- Upright of one of the two supports that carry the beam of an outdoor 145 kV circuit breaker. 600 a year.
- Datum: middle of the foot plate's top face; x points away from the breaker's middle, y across the beam, z up.
- The head plate's underside lies at z = 1885. Four M16 nuts are tightened below it at x = ±110, y = ±125, so keep within x = ±90.
- Two gussets, 12 mm thick and 200 mm high, meet flat faces at y = ±110, centred on x = 30.
- Four M12 earth bolts, 75 mm apart in y and 64 mm in z, centred on y = 0, z = 260, sit on the outward face. Their nuts must be reachable.
- Weight: 2300 kg on two legs, 11.3 kN each.
- Line pull, all six terminals together to the front or rear: 1.5 x 1250 N x (4.80 + 3.37 m) = 15.3 kN m at the gussets' top.
- Rain and dust, -25 to +40 °C.

The leg has to carry a bending moment far more than a weight, and leave the earth nuts within reach. I bend it from 8 mm S235 sheet into a channel, 145 x 220 mm and 1885 mm long. Laser and press brake need no tooling of their own at 600 a year.

The open side faces the breaker's middle. A hand with a spanner gets to the earth nuts there, which a closed tube would prevent. Zinc also gets at both faces in the galvanising bath. The foot and head plates are welded on before the bath, and with the web and the sides they form four closed corners, which would catch air on the way in or zinc on the way out. So the web has a 14 mm hole at each corner, beside the bends at y = ±84, at z = 15 and z = 1870. That leaves 8 mm between hole and plate for the weld, and at the lower pair the gussets share the bending.

The 220 mm side lies along the line pull. The section modulus that way is about 278 cm³, so 15.3 kN m gives 55 MPa at the top of the gussets. The weight adds only 3 MPa.

At 145 mm wide, the web stands 37.5 mm from the axes of the head plate's outer bolts, which leaves room for a socket. The web has four 13.5 mm holes for the earth bolts.

The model, in FreeCAD:

```python
"""Leg. A channel that is open toward the middle of the breaker."""

import FreeCAD as App
import Part
from FreeCAD import Vector

X = Vector(1, 0, 0)


def corners(w, h, about=(0, 0)):
    return [(about[0] + i * w / 2, about[1] + j * h / 2) for i in (-1, 1) for j in (-1, 1)]


CLEAR = {4: 4.5, 5: 5.5, 6: 6.6, 8: 9, 10: 11, 12: 13.5, 16: 18, 20: 22}
LEG_W = 145
LEG_D = 220
LEG_T = 8
LEG_BEND = 10
FOOT_T = 20
HEAD_T = 15
EARTH_BOLTS = corners(75, 64, (0, 280))
BEAM_Z = 1920
DRAIN_D = 14
DRAIN_PITCH = 168  # keeps the holes 1 mm clear of the bends
DRAIN_AT = 15  # from each end, which leaves room for the plates' welds


def rounded_box(x0, x1, depth, height, radius):
    """A box centred on y, with its two upright edges at x1 rounded."""
    box = Part.makeBox(x1 - x0, depth, height, Vector(x0, -depth / 2, 0))
    edges = [e for e in box.Edges
             if abs(e.CenterOfMass.x - x1) < 1e-4 and abs(e.CenterOfMass.z - height / 2) < 1e-4
             and abs(e.Length - height) < 1e-4]
    return box.makeFillet(radius, edges)


x = LEG_W / 2
height = BEAM_Z - HEAD_T - FOOT_T

outer = rounded_box(-x, x, LEG_D, height, LEG_BEND + LEG_T)
inner = rounded_box(-x, x - LEG_T, LEG_D - 2 * LEG_T, height, LEG_BEND)
part = outer.cut(inner)

holes = [Part.makeCylinder(CLEAR[12] / 2, LEG_T, Vector(x, v, z - FOOT_T), -X) for v, z in EARTH_BOLTS]
# These vent and drain the corners at the welded plates in the zinc bath
drains = corners(DRAIN_PITCH, height - 2 * DRAIN_AT, (0, height / 2))
holes += [Part.makeCylinder(DRAIN_D / 2, LEG_T, Vector(x, v, z), -X) for v, z in drains]
part = part.cut(holes)

result = part.removeSplitter()
Part.show(result)
```
